We need the anticlockwise propeller, seen from above, for a racing drone. Two go on each craft: 6,000 a year.

It sits on a flat motor seat 13 mm across, over a 5 mm shaft that stands 15 mm above the seat. A lock nut 7.2 mm high, with a 13 mm flange, clamps it from above. The top of the nut's nylon ring is 6.9 mm above the flange's face, and the shaft must pass right through the ring. Friction under the nut carries the torque.

Class rules limit the diameter to 178 mm. It must lift 25 N for five seconds at a time. The motor turns at 32,800 rpm unloaded, so the real speed stays below that.

Expect grass, grit and frequent strikes. Pilots change propellers at the field and will not balance them.

At 6,000 a year of a twisted shape that must come out alike each time, this is a moulding, in 30% glass-filled nylon for stiff blades that survive knocks.

Three blades reach 88 mm, giving 176 mm within the class limit. The pitch is 102 mm; near the root the slope is held to 0.5, so the blade does not stand up steeply at the hub. Sections thin from 3.2 mm at the root to 1.2 mm at the tip. Each edge has a 0.6 mm land, because a feather edge would not fill or last.

The shaft and nut allow a hub of 8.1 mm at most, so it is 8 mm high and 16.5 mm across. The bore is finished to 5.03 mm to run true on the shaft. Six 2.4 mm cores, 6 mm deep, open under the nut's flange. They break up the thick hub, which would otherwise sink, and leave the lower seat face whole.

The hub's side narrows downward by 1° below and between the blades, where the lower mould half forms it. Above the blades the upper half forms it, and there the same lean would be undercut by up to 0.09 mm (5.3 mm × tan 1°) and drag as the mould opens. So the side above each blade is set in by up to 0.3 mm and leans 1° the other way, narrowing upward.

The part in FreeCAD (millimetres):

```python
"""Propeller CCW."""

import math
import FreeCAD as App
import Part
from FreeCAD import Vector

HUB_D, HUB_H, HUB_R, HUB_DRAFT, BORE_D = 16.5, 8, 0.6, 1, 5.03  # the bore is reamed for the M5 shaft
PITCH, STEEPEST, BLADE_Z, EDGE_T = 102, 0.5, 4, 0.6
BLADE = [  # radius, leading edge, trailing edge, thickness
    (5, 4.5, -4, 3.2), (12, 7.2, -5.8, 2.9), (20, 9.3, -6.9, 2.5), (28, 10.5, -7, 2.2), (36, 11.6, -6.6, 2), (44, 12.6, -5.7, 1.8),
    (52, 13.1, -4.5, 1.7), (60, 12.7, -3.2, 1.6), (68, 11.4, -2.2, 1.5), (76, 9.2, -1.8, 1.4), (83, 5.6, -2, 1.3), (88, 1.2, -2.3, 1.2)]
CORE_D, CORE_PCD, CORE_DEPTH = 2.4, 10.6, 6  # cores the hub under the nut
SIDE_FOOT, SIDE_TOP, SIDE_D = (-4.8, 5.4), (5.7, -5.8), 16.2  # the hub's side above a blade: its ends just past the blade's edges, and its width

ORIGIN, Z_AXIS = Vector(0, 0, 0), Vector(0, 0, 1)
DRAFT_SLOPE = math.tan(math.radians(HUB_DRAFT))


def chord(row, share, rise=0):
    """The point of the pitch surface that lies this share of the way from the trailing to the leading edge, lifted by rise."""
    r, lead, trail, _ = row
    y = trail + share * (lead - trail)
    return Vector(r, y, BLADE_Z + y * min(PITCH / (2 * math.pi * r), STEEPEST) + rise)


def blade_section(row):
    """An aerofoil with a flat face below, a round back above and a land at each edge."""
    land = EDGE_T / 2
    back = [chord(row, s, land + (row[3] - EDGE_T) * rise) for s, rise in ((0, 0), (0.3, 0.7), (0.62, 1), (0.88, 0.65), (1, 0))]
    curve = Part.BSplineCurve()
    curve.interpolate(back)
    corners = [back[-1], chord(row, 1, -land), chord(row, 0, -land), back[0]]
    lines = [Part.LineSegment(a, b).toShape() for a, b in zip(corners, corners[1:])]
    return Part.Wire([curve.toShape()] + lines)


blade = Part.makeLoft([blade_section(row) for row in BLADE], True, False, False, 8)

# What the hub loses above a blade, so that its side narrows upward there and leaves the upper mould half
outline = [Vector(0, y, BLADE_Z + y * STEEPEST) for y in SIDE_FOOT] + [Vector(0, y, HUB_H + 1) for y in SIDE_TOP]
above = Part.Face(Part.makePolygon(outline + outline[:1])).extrude(Vector(HUB_D, 0, 0))
side = Part.makeCone(SIDE_D / 2, SIDE_D / 2 - 2 * HUB_H * DRAFT_SLOPE, 2 * HUB_H)
above = above.cut(side.rotated(ORIGIN, Z_AXIS, 180))  # keeps the cone's seam off the hub's side

propeller = Part.makeCone(HUB_D / 2 - HUB_H * DRAFT_SLOPE, HUB_D / 2, HUB_H)
propeller = propeller.rotated(ORIGIN, Z_AXIS, 27)  # the fillet's seam ends up inside a blade
propeller = propeller.makeFillet(HUB_R, [e for e in propeller.Edges if e.BoundBox.ZMin > HUB_H / 2])
for angle in (0, 120, 240):
    propeller = propeller.cut(above.rotated(ORIGIN, Z_AXIS, angle))
    propeller = propeller.fuse(blade.rotated(ORIGIN, Z_AXIS, angle))

result = propeller.cut(Part.makeCylinder(BORE_D / 2, HUB_H))
for i in range(6):
    angle = math.radians(30 + 60 * i)
    foot = Vector(CORE_PCD / 2 * math.cos(angle), CORE_PCD / 2 * math.sin(angle), HUB_H - CORE_DEPTH)
    result = result.cut(Part.makeCone(CORE_D / 2 - CORE_DEPTH * DRAFT_SLOPE, CORE_D / 2, CORE_DEPTH, foot))

Part.show(result)
```
